The free-rolling front wheels of a 30 t cart run on greased taper rollers, and this cap closes the outer end of each hub. Take the hub's outer face as the datum: it is 176 mm across, with eight M12 threads on a 153 mm circle and an open bearing bore of 130 mm. The axle stub ends 7 mm inside the face. The outer face of the cart's side skirt is 78 mm outside it, and nothing may pass that. The bearings are greased from outside through an M10 x 1 nipple. The cap transmits no drive, but yard dirt and knocks reach it. Twenty are needed a year.

The cap must keep grease in and dirt out, and take a nipple on the wheel's axis. It is round all over, so it is turned from C45 bar, then drilled and tapped.

The flange is 176 across, like the hub, and 12 thick, with eight clearance holes of 13.5. A pilot 3 mm long fits the bearing bore and centres the cap; it still leaves 4 mm to the end of the stub. Outside the flange the cap steps in to 128 mm, which clears the 18 mm screw heads by 3.5, and then to 110.

It stands 36 mm out, well inside the skirt even with the nipple on. The thread is 9 mm deep at the outer end, and a 9 mm hole runs on through the cap to bring the grease in behind it.

CAD program (build123d, mm):

```python
"""Hub cap."""

from build123d import *

CUT = Mode.SUBTRACT
CLEAR = {4: 4.5, 5: 5.5, 6: 6.6, 8: 9, 10: 11, 12: 13.5, 16: 17.5, 20: 22}  # ISO 273 medium
HUB_NOSE_D = 176
OUTER_BEARING = (75, 130, 33.25, 31, 27)  # 32215
CAP_STEPS = ((HUB_NOSE_D, 12), (128, 24), (110, 36))  # diameter, height
CAP_PILOT = 3
CAP_PCD = 153
CAP_SCREWS = 8
NIPPLE_D = 10
NIPPLE_PITCH = 1
NIPPLE_THREAD = 9
RUN = 0.06
PRESS = 0.05


def rod(d, z0, z1, mode=Mode.ADD):
    """A round bar or a bore along z."""
    with Locations((0, 0, (z0 + z1) / 2)):
        Cylinder(d / 2, abs(z1 - z0), mode=mode)


def shoulder_roots(builder, *places):
    """The circular edges at these (diameter, z)."""
    return [e for e in builder.edges().filter_by(GeomType.CIRCLE) if any(abs(2 * e.radius - d) < 0.1 and abs(e.arc_center.Z - z) < 0.01 for d, z in places)]


def cap_blank():
    """The stepped cap with its pilot and screw holes; its seat is z = 0."""
    with BuildPart() as cap:
        for d, height in CAP_STEPS:
            rod(d, 0, height)
        chamfer(shoulder_roots(cap, *CAP_STEPS), 2)
        rod(OUTER_BEARING[1] - PRESS - RUN, -CAP_PILOT, 0)
        chamfer(cap.edges().sort_by(Axis.Z)[0], 0.5)
        with PolarLocations(CAP_PCD / 2, CAP_SCREWS):
            Hole(CLEAR[12] / 2)
    return cap.part


with BuildPart() as cap:
    add(cap_blank())
    Hole((NIPPLE_D - NIPPLE_PITCH) / 2)
    rod(NIPPLE_D, CAP_STEPS[-1][1] - NIPPLE_THREAD, CAP_STEPS[-1][1], CUT)

result = cap.part
```
